- Connects a high-vacuum pump's base to its backing line.
- Datum: a flat on the base with a 42 mm port. Round the port is an O-ring seat, 48.5 mm wide and 1.9 mm deep, for a 42 × 2.5 mm ring; its inner side is open to the port.
- Four M5 threads, 10 mm deep, on a 61 mm circle at 45° to the vertical.
- The flat ends 29 mm below the port's axis.
- Outer end: KF40, with a rim 55 mm across and 3 mm thick, a 15° back and a recess of 41.2 × 2.5 mm. A hinged clamp, 16 mm thick, closes over it.
- About 200 Pa inside and air outside, which presses the part onto the base with some 180 N.
- Process gases may be corrosive.
- 300 a year.

Corrosive gas passes through here, and the clamp works on the rim at each connection, so the part is stainless 304. It is turned; two flats and the screw holes are then milled.

The O-ring's seat has no inner wall, and air pressure pushes the ring inward. A 41.8 mm spigot, 4 mm long, enters the port and backs the ring.

The flange is 70 mm round and 6 mm thick. Two flats reduce it to 56 mm in height, so it ends 28 mm below the axis and stays on the base's flat.

The KF rim overhangs the screw heads by 1.25 mm, so the screws must come in from the side. A length of 34 mm from the base's flat to the rim's face leaves 23.6 mm between flange and rim, enough for an M5 × 14 with its 5 mm head. The key then passes just outside the rim.

The bore is 38 mm, and the neck's wall is 3.25 mm.

CAD program (OpenSCAD, mm):

```openscad
// Outlet stub.

$fn = 180;
eps = 0.01;

// Outlet screws: M5
SCREW_CLEAR = 5.5;
SCREW_CIRCLE = 61;
SCREW_COUNT = 4;
SCREW_START = 45;

EDGE = 0.5;
OUTLET_BORE = 42;
KF_D = 55;
KF_RIM = 3;
KF_RECESS_D = 41.2;
KF_RECESS_H = 2.5;
KF_TUBE = 44.5;
KF_TAPER = 15;
KF_BACK = KF_RIM + (KF_D - KF_TUBE) / 2 * tan(KF_TAPER);

STUB_L = 34;
STUB_FLANGE_D = 70;
STUB_FLATS = 56;
STUB_FLANGE_T = 6;
STUB_BORE = 38;
STUB_SPIGOT = 4;
STUB_SPIGOT_R = OUTLET_BORE / 2 - 0.1;

// Half the turned section, as points [r, z]
STUB = [
    [STUB_BORE / 2, -STUB_SPIGOT],
    [STUB_SPIGOT_R - EDGE, -STUB_SPIGOT],
    [STUB_SPIGOT_R, -STUB_SPIGOT + EDGE],
    [STUB_SPIGOT_R, 0],
    [STUB_FLANGE_D / 2, 0],
    [STUB_FLANGE_D / 2, STUB_FLANGE_T],
    [KF_TUBE / 2, STUB_FLANGE_T],
    [KF_TUBE / 2, STUB_L - KF_BACK],
    [KF_D / 2, STUB_L - KF_RIM],
    [KF_D / 2, STUB_L],
    [KF_RECESS_D / 2, STUB_L],
    [KF_RECESS_D / 2, STUB_L - KF_RECESS_H],
    [STUB_BORE / 2, STUB_L - KF_RECESS_H]
];

module places() {
    for (k = [0 : SCREW_COUNT - 1])
        rotate([0, 0, SCREW_START + k * 360 / SCREW_COUNT])
            translate([SCREW_CIRCLE / 2, 0, 0])
                children();
}

module stub() {
    difference() {
        intersection() {
            rotate_extrude() polygon(STUB);
            cube([2 * STUB_FLANGE_D, STUB_FLATS, 3 * STUB_L], center = true);
        }
        places()
            translate([0, 0, -eps])
                cylinder(d = SCREW_CLEAR, h = STUB_FLANGE_T + 2 * eps);
    }
}

stub();
```
